A status and night light shines out of the stern of a pool robot. Design the window that closes its opening and houses the light.

The opening is a rounded slot, 96 wide and 19 high, in the deck's 2.5 mm ASA wall. The wall is curved there and nearly upright. The light board is 60 x 10 x 1.6 with 2 mm corners. Its LEDs face aft, and its front face lies about 7 mm inside the deck's outer surface, centred on the opening. A 2.8 mm lead leaves its back. Electronics must be IP68, so the board's back is to be covered with liquid resin about 4 mm deep.

With the light off, nothing inside should be seen. Expect rain, splashes, sun and an occasional knock. 20,000 a year.

Smoke-tinted polycarbonate hides the board while it is dark, lets the LEDs through and takes knocks. It must be a UV-stabilised grade, since plain polycarbonate yellows and turns brittle in the sun. The pane is 3 mm thick and follows the deck's curve, standing 0.2 mm proud. It fits the opening with about 0.1 mm all round and is bonded in, which also seals the edge.

The back of the pane grows into a rectangular well for the light board. A ledge of about half a millimetre stops the board at its place and holds back the resin, so the space in front of the LEDs stays clear. Behind the ledge the well is 60.5 x 10.5 mm and 6 mm deep. With the window face down, the board drops in and the resin is poured over its back and the end of the lead. No separate housing, screw or gasket is needed.

The mould opens fore and aft, and its gate is on the lower edge.

CAD program (CadQuery, mm):

```python
"""Window, drawn in its place on the robot: x to starboard, y forward, z up. The middle of the pane's face is at about (0, -232, 212.5)."""

import math
import cadquery as cq

X, Y = cq.Vector(1, 0, 0), cq.Vector(0, 1, 0)
WALL = 2.5
RIB_DRAFT = 0.6
DECK_SEAM = [(0, -236, 195), (66, -236, 195), (122, -232, 195), (147, -225, 194.5), (168, -207, 193.5), (177, -168, 192), (180, -132, 191), (181, -40, 190), (179, 43, 190),
             (173, 132, 189), (159, 182, 187.5), (147, 210, 186.5), (139, 225, 186), (130, 234, 185.5), (122, 241, 185.5), (104, 249, 185.5), (65, 256, 185.5), (0, 260, 185.5)]
BOW = 17
DECK_SECTIONS = [(5, 6, 26, 26, 3), (6, 5, 27, 25, 3), (4, 9, 29, 23, 5), (8, 9, 35, 19, 6), (8, 6, 36, 16, 6), (5, 6, 30, 22, 5), (5, 10, 27, 28, 3)]
HUMP_SECTION, HUMP_TOP, HUMP_FOOT = (5, 16, 3, 39, -5), 34, 76  # and its half widths
DOME_Y, DOME_Z, DOME_RX, DOME_RY = -66, 238, 1265, 1760
LID_OUTLINE = [(0, -117), (58, -115), (102, -107), (123, -96), (136, -80), (145, -58), (149, -32), (150.5, 10), (149.5, 62), (147.5, 108), (142.5, 140), (136.5, 157), (129, 168), (119, 175), (108, 180), (88, 184), (50, 188), (0, 190)]
HINGE_Y = -115.5
LATCH_Y0 = 190.5
WINDOW_W, WINDOW_H, WINDOW_Z = 96, 19, 212.5
LIGHT_W = 60
LIGHT_H = 10
LIGHT_WELL = 6
STERN_LIGHT = (0, -225, WINDOW_Z)


def blend(points, t):
    """The point at t on the uniform cubic B-spline that these points control; t counts points."""
    k = min(max(math.floor(t), 0), len(points) - 2)
    f, b, c = t - k, points[k], points[k + 1]
    a = points[k - 1] if k else [2 * p - q for p, q in zip(b, c)]
    d = points[k + 2] if k + 2 < len(points) else [2 * q - p for p, q in zip(b, c)]
    w = ((1 - f) ** 3, 3 * f**3 - 6 * f * f + 4, -3 * f**3 + 3 * f * f + 3 * f + 1, f**3)
    return tuple((w[0] * p + w[1] * q + w[2] * r + w[3] * s) / 6 for p, q, r, s in zip(a, b, c, d))


def flip(p):
    return (-p[0], *p[1:])


def ring(half, t):
    """The same on a closed curve that is symmetric about x = 0, of which one half is given."""
    last = len(half) - 1
    if not 0 <= t <= last:
        return flip(ring(half, -t if t < 0 else 2 * last - t))
    return blend([flip(half[1]), *half, flip(half[-2])], t + 1)


def steps(a, b, n):
    return [a + (b - a) * k / n for k in range(n + 1)]


def outline(half, grow=0.0, per=4):
    """Points all round a symmetric outline, moved outward by grow."""
    last, points = len(half) - 1, []
    way = 1 if half[0][1] < half[-1][1] else -1
    for t in steps(-last, last, 2 * last * per)[:-1]:
        (x0, y0), (x, y), (x1, y1) = (ring(half, t + e) for e in (-0.01, 0, 0.01))
        k = way * grow / math.hypot(x1 - x0, y1 - y0)
        points.append((x + k * (y1 - y0), y - k * (x1 - x0)))
    return points


def dome(x, y):
    return DOME_Z - x * x / (2 * DOME_RX) - (y - DOME_Y) ** 2 / (2 * DOME_RY)


def deck_column(u):
    if u < 0:
        return [flip(p) for p in deck_column(-u)]
    seam, (x, y) = ring(DECK_SEAM, u), ring(LID_OUTLINE, u)
    aft = (LATCH_Y0 - y) / (LATCH_Y0 - HINGE_Y)  # the deck also has a large opening under a hinged lid; that one is wider at the hinge, where the lid's edge swings down
    x, y = x * 1.008, y + 1.2 - 3 * aft
    edge = (x, y, dome(x, y) - 2 - 5.5 * aft * aft)
    t = min(max((HUMP_FOOT - seam[0]) / (HUMP_FOOT - HUMP_TOP), 0), 1) * (seam[1] < 0)
    hump = t * t * (3 - 2 * t) * (1.04 - (seam[0] / 200) ** 2)
    plain = blend([DECK_SECTIONS[1], *DECK_SECTIONS, DECK_SECTIONS[-2]], 1 + u / BOW * (len(DECK_SECTIONS) - 1))
    a1, h1, a2, h2, drop = (p + hump * (q - p) for p, q in zip(plain, HUMP_SECTION))
    inner = [(seam[0] + a / 100 * (x - seam[0]), seam[1] + a / 100 * (y - seam[1]), z) for a, z in ((a1, seam[2] + h1), (a2, seam[2] + h2), (70, edge[2] - drop))]
    return [seam, *inner, edge]


def deck(s, t):
    """The top of the deck: s runs from stern (0) to bow (1), closer round the hump; t from the seam (0) to the lid (1)."""
    return blend(deck_column(BOW * (0.3 * s + 0.7 * s * abs(s))), 4 * t * (0.7 + 0.3 * t))


def net(surface, us, vs, depth=0.0, e=1e-3):
    """Rows of points at depth under a surface."""
    rows = []
    for v in vs:
        rows.append([])
        for u in us:
            du = cq.Vector(surface(u + e, v)) - cq.Vector(surface(u - e, v))
            dv = cq.Vector(surface(u, v + e)) - cq.Vector(surface(u, v - e))
            rows[-1].append(cq.Vector(surface(u, v)) - du.cross(dv).normalized() * depth)
    return rows


def sheet(rows):
    wires = [cq.Wire.assembleEdges([cq.Edge.makeSpline(row, parameters=list(range(len(row))))]) for row in rows]
    faces = cq.Solid.makeLoft(wires).Faces()
    return next(f for f in faces if f.geomType() == "BSPLINE")


def lean(length, draft):
    return length * math.tan(math.radians(draft))


def taper(at, w, h, r, length, way, draft=RIB_DRAFT):
    """A rounded bar, w by h at the start, that widens along its way by the draft."""
    return (
        cq.Workplane(cq.Plane(at, X, way))
        .sketch()
        .rect(w, h)
        .vertices()
        .fillet(r)
        .finalize()
        .extrude(length, taper=-draft)
    )


def window_prism(grow):
    half = [(WINDOW_W * a, WINDOW_Z + WINDOW_H * b) for a, b in ((0, 0.52), (0.2, 0.5), (0.4, 0.47), (0.49, 0.36), (0.505, 0), (0.49, -0.36), (0.4, -0.47), (0.2, -0.5), (0, -0.5))]
    # the outline holds at y = -230 and widens toward the stern
    front = outline(half, grow - lean(30, 1.5))
    back = outline(half, grow + lean(60, 1.5))
    knots = list(range(len(front) + 1))
    return (
        cq.Workplane("XZ", origin=(0, -200, 0))
        .spline(front, periodic=True, parameters=knots, makeWire=True)
        .workplane(offset=90)
        .spline(back, periodic=True, parameters=knots, makeWire=True)
        .loft(ruled=True)
    )


def light_room(at, way):
    """The room behind a light board's seat; way: the way that it shines."""
    return taper(at, LIGHT_W + 0.5, LIGHT_H + 0.5, 2.25, LIGHT_WELL, way * -1)


def light_well(at, way):
    """A wall round a light board, with a ledge that seats it and holds back the resin."""
    at = cq.Vector(at)
    wall = taper(at - way * LIGHT_WELL, LIGHT_W + 3.8, LIGHT_H + 3.8, 3.9, LIGHT_WELL + 12, way)
    return wall.cut(light_room(at, way)).cut(taper(at, LIGHT_W - 1, LIGHT_H - 1, 1.5, 14, way, -RIB_DRAFT))


def inside(depth):
    """The room forward of the hump's surface, from depth under it."""
    hump = net(deck, steps(-0.135, 0.135, 30), steps(0.03, 0.72, 16), depth)
    room = cq.Solid.extrudeLinear(sheet(hump), Y * 40)
    return cq.Workplane(obj=cq.Solid.makeSolid(room.Shells()[0]))


pane = window_prism(-0.07).intersect(inside(-0.2)).cut(inside(WALL + 0.3))
well = light_well(STERN_LIGHT, Y * -1).intersect(inside(WALL / 2))

result = pane.union(well)
```
